- Drives the ball screw of a push-rod actuator, and passes the force of a locknut on to the screw's bearings.
- Datum: the locknut's face. The bearing's inner ring, 10 bore and 15 across, begins 13 mm from it.
- Screw journal: 10 mm, with a 3 × 3 × 10 key seated 1.8 mm deep.
- Driving pinion: module 0.8, 13 teeth, 20°, shift +0.4, on 22.4 mm centres, from 0.25 to 6.25 mm.
- On the pinion's axis another wheel, 29.1 across, turns from 6.75 to 12.25 mm.
- The housing's side walls stand 18.25 mm from the screw's axis.
- Torque: 1.24 N·m when the brake holds. Grease, closed case.
- Quantity: 10 a year.

On 22.4 mm centres a 13-tooth pinion leaves 43 teeth. A shift of −0.4 answers the pinion's +0.4. The wheel is then 35.4 mm across and clears the side walls by 0.57 mm.

Teeth and hub are one piece, 13 mm long, so the locknut presses straight through to the bearing. The teeth are 5.5 mm wide and start 0.5 mm from the nut's face, within the pinion's width. The hub is 15 mm, the size of the bearing's inner ring. It can't grow much: the neighbouring wheel's tips pass 22.4 − 14.55 = 7.85 mm from the axis, 0.35 mm off the hub. That leaves about 1 mm of wall over the keyway, where the key's force is only 1.24 N·m / 5 mm = 250 N.

Tempered 42CrMo4 suits the thin hub and the teeth. The keyway is broached, and the teeth are hobbed on the bore.

CAD program (CadQuery, mm):

```python
"""Shoulder output wheel."""

from math import acos, cos, degrees, radians, sin, tan
import cadquery as cq

SIDES = (-1, 1)


def polar(radius, angle):
    return radius * cos(radians(angle)), radius * sin(radians(angle))


# bore, outside, width, ring, shoulder
BEARINGS = {"6005": (25, 47, 12, 32, 41), "6204": (20, 47, 14, 28.6, 41), "6003": (17, 35, 10, 22.8, 30),
            "6001": (12, 28, 8, 17.1, 24), "7000": (10, 26, 8, 15, 22)}
SCREW_BEARING = BEARINGS["7000"]
# width, length, seat
OUTPUT_KEY = (3, 10, 1.8)  # DIN 6885 A, square; the seat's depth in the shaft
MODULE = 0.8
BACKLASH = 0.06
# pinion, wheel, shift
OUTPUTS = {"shoulder": (13, 43, 0.4), "elbow": (28, 28, 0)}  # the second stages share one centre distance
WHEEL = 6
WHEEL_BOSS = 0.5
OUTPUT_HUB = 15
CASE_FROM = 18
GEARS_TO = 31


def keyway_top(key, d):
    width, _, seat = key
    return d / 2 + width - seat + 0.2


def keyway(key, d, length):
    """The way that a hub has for its key."""
    return cq.Workplane("XY").box(keyway_top(key, d), key[0], length, centered=(False, True, False))


def gear_radii(teeth, shift):
    """At the root and at the tip."""
    return MODULE * (teeth / 2 + shift - 1.25), MODULE * (teeth / 2 + shift + 1)


def gear_section(teeth, shift, z=0):
    """Involute teeth of 20 degrees, one of which points along x."""
    (root, tip), pressure = gear_radii(teeth, shift), radians(20)
    base = MODULE * teeth / 2 * cos(pressure)
    involute = lambda angle: degrees(tan(angle) - angle)
    half = 90 / teeth + degrees((2 * shift * tan(pressure) - BACKLASH / 2 / MODULE) / teeth) + involute(pressure)
    radii = [base + (tip - base) * (k / 4) ** 2 for k in range(5)]
    pitch = 360 / teeth
    gear = cq.Workplane("XY", origin=(0, 0, z)).moveTo(*polar(root, -half))
    for k in range(teeth):
        turn = k * pitch
        rising, falling = [
            [polar(r, turn + side * (half - involute(acos(base / r)))) for r in radii] for side in SIDES
        ]
        gear = (
            gear.lineTo(*rising[0])
            .spline(rising[1:], includeCurrent=True)
            .threePointArc(polar(tip, turn), falling[-1])
            .spline(falling[-2::-1], includeCurrent=True)
            .lineTo(*polar(root, turn + half))
            .threePointArc(polar(root, turn + pitch / 2), polar(root, turn + pitch - half))
        )
    return gear.close()


_, teeth, shift = OUTPUTS["shoulder"]
bore = SCREW_BEARING[0]

result = (
    cq.Workplane("XY")
    .circle(OUTPUT_HUB / 2)
    .extrude(GEARS_TO - CASE_FROM)
    .union(gear_section(teeth, -shift, WHEEL_BOSS).extrude(WHEEL - WHEEL_BOSS))
    .cut(cq.Workplane("XY").circle(bore / 2).extrude(GEARS_TO - CASE_FROM))
    .cut(keyway(OUTPUT_KEY, bore, GEARS_TO - CASE_FROM))
)
```
